We need the outer body of a prosthetic shock and twist absorber. Heights run up from its lower face.

Below, a collar screws in: M44 × 1, 6 mm long, with a 42.35 mm spigot up to 12.5. A cup on PTFE strips slides in a 41 mm bore from 14.5 to 40. Two opposed keys, 6 mm wide, their backs 21.7 from the axis, reach up to 40, each held by M3 screws at 23 and 33. A 16 mm spring rod pushes up at 40.6 with 1.84 kN, and a bumper ring round it at 40 with 1.1 kN.

Above, a standard pyramid points down: dome radius 25, centre at 78.3, faces at 14°, ending 33.5 from that centre. It tilts 7°, is locked by four M8 set screws, and must lift out past two left set.

Toe-off brings 160 N m, walking ±25 N m. Total height counts. The guides need greasing; rain and salt water get in. 1,000 a year.

I turn it from 7075-T6 bar, from both ends, and anodise it. The bar is overaged first, to resist cracking in salt water; it then yields at about 435 MPa.

To save height, the receiver and the spring's ceiling share one floor, 3 mm thick over the rod. The barrel is 48 mm across and 61 tall. The M8 screws run directly in the aluminium, with 10.5 mm of thread each. The low rim is the weak spot, so its top is 47 mm across. At 40 mm it would have only 28 mm² of metal over each screw, and I estimate 380 MPa at the mouths of the screw holes: 80 more than the 300 or so that the alloy bears for good across its grain in salt water, so it might crack in time. At 47 mm there are about 40 mm² over each screw, which brings the stress down to about 380 × 28 / 40 = 266 MPa. The screw holes slant up through a nearly upright wall, so their countersinks are cut level: cut along the holes, they would run up almost to the rim's edge.

The pocket is 25 mm square, so the pyramid tilts and lifts out past two screws. Water would stand in it, so a 1.8 mm hole drains it.

The keyways are broached from below and run out into a milled relief 2 mm high under the ceiling, where the tool's chips break off. Four M3 grub screws near the bottom press on the collar's spigot and lock it. At the front a plugged M2 hole opens into a shallow flute, for grease.

The model, in CadQuery:

```python
"""Housing."""

from math import radians, sqrt, tan
import cadquery as cq

DOME_R = 25
PYRAMID_W = 16
PYRAMID_SLOPE = 14
PYRAMID_TOP = 33.5
PYRAMID_LAND = 1
POCKET_W = 25
POCKET_R = 7
POCKET_BLEND = 1.5
SET_SCREW_D = 8
SET_SCREW_AT = 29
SEAM_D, BODY_D, BARREL_FROM, BARREL_TO = 47, 48, 20, 34
HOUSING_H, HOUSING_TOP_D, HOUSING_SEAT_R, HOUSING_EDGE = 61, 47, 18, 1.2
M3 = 3
M3_HOLE = 3.4
KEY_SCREWS = (23, 33)
GRUB_AT, GRUB_SPREAD, GRUB_L, GRUB_SINK = 9.6, 31, 2.5, 2.3
GREASE_AT = 31
PLUG_D = 2
PLUG_HEAD_H = 1.24
PLUG_SUNK = 0.1
DRAIN_D, DRAIN_AT, DRAIN_TURN = 1.8, 44.6, -52  # it empties the receiver
SIDES = (270, 90)
HOUSING_SINK, HOUSING_SINK_D = 15.9, 7.5  # foot of the countersinks round the set screws: how far from the pyramid, and how wide
WELL_D, WELL_FLOOR = 21, 34.8  # the receiver is bored, then squared: 10.5 mm of thread for each screw, under a bridge of 40 mm2
THREAD_D = 44
THREAD_L = 6
RELIEF_W = 1.5
PILOT_D = 42.4
BORE_D, BORE_FROM, BORE_LEAD, CEILING, CEILING_BLEND = 41, 14.5, 1.5, 40, 0.8
CHANNEL_D, CHANNEL_DEEP, CHANNEL_TO = 8, 0.3, 38.5  # the grease hole opens into this flute, which the guide strip bridges
ROD_SEAT_D, ROD_SEAT = 16.5, 0.6  # a recess centres the top of the spring rod
KEY_W = 6
KEY_BACK = 21.7
CHIP_D, CHIP_AT, CHIP_W = 20, 12.3, 2  # the keyways run out into this relief
ROOT = 0.4
SINK_H = 1.5  # a countersink's cone runs out this far above its foot


def dome_rise(r):
    """Height of the dome over its centre, at radius r."""
    return sqrt(DOME_R**2 - r**2)


HOUSING_DOME = HOUSING_H + dome_rise(HOUSING_SEAT_R)
WEB_TOP = HOUSING_DOME - WELL_FLOOR
ROD_TOP = CEILING + ROD_SEAT
CHANNEL_AT = BORE_D / 2 + CHANNEL_DEEP - CHANNEL_D / 2


def radial(angle, z, r):
    """A place on the housing's side, its z pointing outward; the angle runs from the front, +x."""
    return cq.Location((0, 0, 0), (0, 0, 1), angle) * cq.Location((r, 0, z), (0, 1, 0), 90)


def tilted(angle):
    return cq.Location((0, 0, 0), (0, 1, 0), angle)


def along(distance):
    return cq.Location((0, 0, distance))


def pyramid_half(z):
    return PYRAMID_W / 2 - (PYRAMID_TOP - PYRAMID_LAND - z) * tan(radians(PYRAMID_SLOPE))


# Where the receiver's four screws meet a centred pyramid, z pointing out along each screw
SCREW_SEATS = [
    radial(90 * k, HOUSING_DOME - SET_SCREW_AT, pyramid_half(SET_SCREW_AT)) * tilted(-PYRAMID_SLOPE)
    for k in range(4)
]
KEY_PLACES = [radial(side, z, BODY_D / 2) for side in SIDES for z in KEY_SCREWS]
GRUB_SEATS = [radial(side + a, GRUB_AT, PILOT_D / 2) for side in SIDES for a in (-GRUB_SPREAD, GRUB_SPREAD)]  # they lock the collar
GRUB_PLACES = [seat * along(GRUB_L) for seat in GRUB_SEATS]
PLUG_PLACE = radial(0, GREASE_AT, BODY_D / 2 - PLUG_SUNK)
DRAIN_PLACE = radial(DRAIN_TURN, DRAIN_AT, BODY_D / 2)
SINK_PLACES = [seat * along(HOUSING_SINK) * tilted(PYRAMID_SLOPE) for seat in SCREW_SEATS]  # level


def drilled(places, d, low, high):
    """A round hole at each place, from low to high along its z."""
    pin = cq.Solid.makeCylinder(d / 2, high - low, cq.Vector(0, 0, low))
    return cq.Compound.makeCompound([pin.moved(place) for place in places])


def countersunk(seats, d, foot):
    """A countersink at the mouth of each hole, from that far along it."""
    cone = cq.Solid.makeCone(d / 2, d / 2 + SINK_H, SINK_H)
    return cq.Compound.makeCompound([cone.moved(seat * along(foot)) for seat in seats])


def barrel_mid(z, end):
    """Middle of the arc that leaves the barrel upright at height z and runs to end."""
    drop, rise = BODY_D / 2 - end[0], end[1] - z
    radius = (rise**2 + drop**2) / (2 * drop)
    return BODY_D / 2 - radius + sqrt(radius**2 - (rise / 2) ** 2), z + rise / 2


def housing_section():
    """The section, drawn as (radius, z)."""
    r, thread, well, pilot, bore = BODY_D / 2, THREAD_D / 2, WELL_D / 2, PILOT_D / 2, BORE_D / 2
    relief, relief_end = thread + ROOT / 2, THREAD_L + RELIEF_W
    seat, rim = (well, HOUSING_DOME - dome_rise(well)), (HOUSING_TOP_D / 2, HOUSING_H)
    foot = (SEAM_D / 2, 0)
    dome_mid = (well + HOUSING_SEAT_R) / 2
    outline = (
        cq.Workplane("XY")
        .moveTo(*seat)
        .lineTo(well, WEB_TOP)
        .lineTo(0, WEB_TOP)
        .lineTo(0, ROD_TOP)
        .lineTo(ROD_SEAT_D / 2, ROD_TOP)
        .lineTo(ROD_SEAT_D / 2, CEILING)
        .lineTo(bore, CEILING)
        .lineTo(bore, BORE_FROM)
        .lineTo(pilot, BORE_FROM - BORE_LEAD)
        .lineTo(pilot, relief_end)
        .lineTo(relief, relief_end)
        .lineTo(relief, THREAD_L)
        .lineTo(thread, THREAD_L)
        .lineTo(thread, 0)
        .lineTo(*foot)
        .threePointArc(barrel_mid(BARREL_FROM, foot), (r, BARREL_FROM))
        .lineTo(r, BARREL_TO)
        .threePointArc(barrel_mid(BARREL_TO, rim), rim)
        .lineTo(HOUSING_SEAT_R, HOUSING_H)
        .threePointArc((dome_mid, HOUSING_DOME - dome_rise(dome_mid)), seat)
        .close()
    )
    section = cq.Sketch().face(outline.val())
    for corner, radius in (
        (rim, HOUSING_EDGE),
        ((bore, CEILING), CEILING_BLEND),
        ((ROD_SEAT_D / 2, ROD_TOP), ROOT),
    ):
        section = section.reset().vertices(cq.selectors.NearestToPointSelector((*corner, 0))).fillet(radius)
    return section.reset()


def square_pocket():
    """The room in which a pyramid tilts."""
    return (
        cq.Workplane("XY", origin=(0, 0, WEB_TOP))
        .rect(POCKET_W, POCKET_W)
        .extrude(WELL_FLOOR)
        .edges("|Z")
        .fillet(POCKET_R)
        .faces("<Z")
        .edges()
        .fillet(POCKET_BLEND)
    )


def make_housing():
    chips = (
        cq.Workplane("XY", origin=(0, 0, CEILING))
        .pushPoints([(0, -CHIP_AT), (0, CHIP_AT)])
        .circle(CHIP_D / 2)
        .extrude(-CHIP_W)
    )
    keyways = cq.Workplane("XY").rect(KEY_W, 2 * KEY_BACK).extrude(CEILING - CHIP_W / 2)
    channel = cq.Workplane("XY").center(CHANNEL_AT, 0).circle(CHANNEL_D / 2).extrude(CHANNEL_TO)
    return (
        cq.Workplane("XZ")
        .placeSketch(housing_section())
        .revolve(360, (0, 0, 0), (0, 1, 0))
        .cut(square_pocket())
        .cut(drilled(SCREW_SEATS, SET_SCREW_D, 0, DOME_R))
        .cut(countersunk(SINK_PLACES, HOUSING_SINK_D, 0))
        .cut(drilled([DRAIN_PLACE], DRAIN_D, -BODY_D / 4, 0))
        .cut(chips)
        .cut(keyways)
        .cut(drilled(KEY_PLACES, M3_HOLE, -BODY_D / 8, BODY_D / 8))
        .cut(drilled(GRUB_PLACES, M3, -BODY_D / 8, BODY_D / 8))
        .cut(countersunk(GRUB_SEATS, M3, GRUB_SINK))
        .cut(channel)
        .cut(drilled([PLUG_PLACE], PLUG_D, -BODY_D / 8, BODY_D / 8))
        .cut(countersunk([PLUG_PLACE], PLUG_D, -PLUG_HEAD_H))
    )


result = make_housing()
```
